Seal the joint between a motor's connector box and the base under it against water jets (IP65). Both are flat aluminium faces, screwed together until they touch.

The base has a recess for the seal, 32.5 mm wide, 13.8 long and 0.8 deep, with 2.5 mm corner radii. Measured from the recess's front edge, an opening for the leads lies in its floor from 2.5 to 11.3 mm and is 24 wide. The box above has an opening 28 wide, from 5.5 to 11.5 mm. Both are centred across the width. The seal must not block the leads.

Air is at most 40 °C and the motor below is warm; some machine oil may reach the joint. Service opens it now and then. Quantity: 1,500 a year.

Oil and moderate heat point to nitrile rubber. The shape is a flat frame, which a steel-rule die cuts from sheet at little tool cost.

The frame fills the recess's outline, 32.5 x 13.8 mm with 2.5 mm corners, so the recess places it and holds its outer edge when it is squeezed. It is 1 mm thick in a 0.8 mm recess. When the metal faces meet, it is compressed by a fifth, whatever the torque on the screws.

The width of the frame is 2 mm all round. The narrowest floor, at front and rear, is 2.5 mm wide. Squeezed rubber keeps its volume, so 2 x 1 mm becomes 2 / 0.8 = 2.5 mm wide and just fills that floor without bulging into the way of the leads. At the sides the box's opening begins 2.25 mm in, so the frame still lies fully under metal before it is squeezed.

CAD program (OpenSCAD, mm):

```openscad
// Box gasket. y = 0 is the base's front edge, 16.8 mm in front of the recess's front edge; z = 0 is the recess's floor.

$fn = 96;

BOX_L = 24;
BOX_Y = 141;
BASE_L = 40.5;
BASE_Y = BOX_Y + BOX_L - BASE_L;
UPPER_SEAT = [32.5, 141.3, 155.1, 2.5];
GASKET_T = 1;
GASKET_W = 2;

eps = 0.01;

// The outline of a room (width, front, rear, corner radius), with y measured from that origin.
module room_outline(room, origin, inset = 0) {
    width = room[0];
    front = room[1];
    rear = room[2];
    radius = room[3];
    translate([0, (front + rear) / 2 - origin])
        offset(r = radius - inset)
            square([width - 2 * radius, rear - front - 2 * radius], center = true);
}

module gasket(seat) {
    difference() {
        linear_extrude(GASKET_T)
            room_outline(seat, BASE_Y);
        translate([0, 0, -eps])
            linear_extrude(GASKET_T + 2 * eps)
                room_outline(seat, BASE_Y, GASKET_W);
    }
}

gasket(UPPER_SEAT);
```
